A servo's third reduction wheel receives up to 80 N at its teeth when the steering jams, and passes about 0.5 N m to the steel pinion that carries it. That pinion has 13 teeth of module 0.4, 20°, shift +0.3, turned down to 5.4 mm across for 2.5 mm beyond its shoulder, and its end runs against a bush 2.6 mm from the shoulder. The driving pinion, 13 hardened teeth of module 0.3 with shift +0.3, stands 9 mm away and reaches from below the shoulder to 0.1 mm short of the bush, while on the opposite side a 6.6 mm shaft turns 10.8 mm from the wheel's axis; the gearbox is greased, and 30,000 wheels are made a year.

At 9 mm centres and module 0.3, a 13-tooth driver needs 47 teeth here, shifted by −0.3. That gives 14.52 mm over the tips and leaves 10.8 − 7.26 − 3.3 = 0.24 mm to the neighbouring shaft.

The flanks decide the material. At 80 N on 2.2 mm of face their contact pressure is estimated at 1,600 MPa, to be tested, and a soft wheel would wear against the hardened driver. So the wheel is also 16MnCr5, hobbed and then case-hardened.

It is 2.2 mm thick. The pinion's 2.5 mm stub stands 0.3 mm beyond it and takes the thrust on the bush, so the wheel's face runs clear.

The torque passes through a broached bore with the pinion's tooth form, 0.03 mm tight across the tips. A countersink 5.5 mm across on the shoulder side leads the stub in.

The model, in CadQuery:

```python
"""Third wheel, drawn upside down: z = 0 is the face toward the bush, and the pinion's shoulder sits on the face at z = 2.2."""

import cadquery as cq
from math import acos, cos, pi, radians, sin, tan


class Gear:
    def __init__(self, module, teeth, shift, backlash=0.015):
        self.module, self.teeth, self.shift, self.backlash = module, teeth, shift, backlash


pressure_angle = 20
wheel_3 = Gear(0.3, 47, -0.3)
pinion_3 = Gear(0.4, 13, 0.3)


def tip_d(gear):
    return gear.module * (gear.teeth + 2 + 2 * gear.shift)


def root_d(gear):
    return tip_d(gear) - 4.5 * gear.module


class Stub:
    def __init__(self, d, length, pilot):
        self.d, self.length, self.pilot = d, length, pilot


stub_3 = Stub(5.4, 2.5, 4.5)
stub_press, stub_mouth = 0.03, 0.1  # the bore's grip, and how much wider its countersink is than the stub
wheel_3_b = 2.2


def polar(r, angle):
    return r * cos(angle), r * sin(angle)


def half_tooth(gear, r):
    """Half the angle that an involute tooth takes up at radius r."""
    alpha, pitch_r = radians(pressure_angle), gear.module * gear.teeth / 2
    thickness = gear.module * (pi / 2 + 2 * gear.shift * tan(alpha)) - gear.backlash
    here = acos(min(1, pitch_r * cos(alpha) / r))
    return thickness / (2 * pitch_r) + tan(alpha) - alpha - tan(here) + here


def toothed(gear, tip=None, root=None):
    """The outline of a gear, with a tooth on +x."""
    tip_r, root_r = (tip or tip_d(gear)) / 2, (root or root_d(gear)) / 2
    base_r = gear.module * gear.teeth / 2 * cos(radians(pressure_angle))
    foot_r = base_r if base_r > root_r + 0.03 else root_r
    radii, pitch = (foot_r, (foot_r + tip_r) / 2, tip_r), 2 * pi / gear.teeth
    foot = half_tooth(gear, foot_r)
    outline = cq.Workplane("XY").moveTo(*polar(root_r, -foot))
    for k in range(gear.teeth):
        rise, fall = ([polar(r, k * pitch + side * half_tooth(gear, r)) for r in radii] for side in (-1, 1))
        floor = [polar(root_r, k * pitch + a) for a in (foot, pitch / 2, pitch - foot)]
        if foot_r > root_r:
            outline = outline.lineTo(*rise[0])
        outline = (
            outline.threePointArc(rise[1], rise[2])
            .threePointArc(polar(tip_r, k * pitch), fall[2])
            .threePointArc(fall[1], fall[0])
        )
        if foot_r > root_r:
            outline = outline.lineTo(*floor[0])
        outline = outline.threePointArc(floor[1], floor[2])
    return outline.close()


def toothed_bore(pinion, stub):
    """The broached bore that grips a pinion's stub, on its tips and flanks."""
    grip = Gear(pinion.module, pinion.teeth, pinion.shift, pinion.backlash + stub_press / 2)
    return toothed(grip, stub.d - stub_press, stub.pilot)


def half_section(*points):
    """(radius, height) points of a turned piece."""
    return cq.Workplane("XZ").polyline(points).close()


def countersink(d, z):
    """The cone of a 90 degree lead-in, d across at the level z."""
    return half_section((0, z - d / 2), (d / 2, z), (0, z)).revolve(360, (0, 0, 0), (0, 1, 0))


gear = wheel_3
width = wheel_3_b
pinion = pinion_3
stub = stub_3

wheel = (
    toothed(gear)
    .extrude(width)
    .cut(countersink(stub.d + stub_mouth, width))
    .cut(toothed_bore(pinion, stub).extrude(width))
)

result = wheel
```
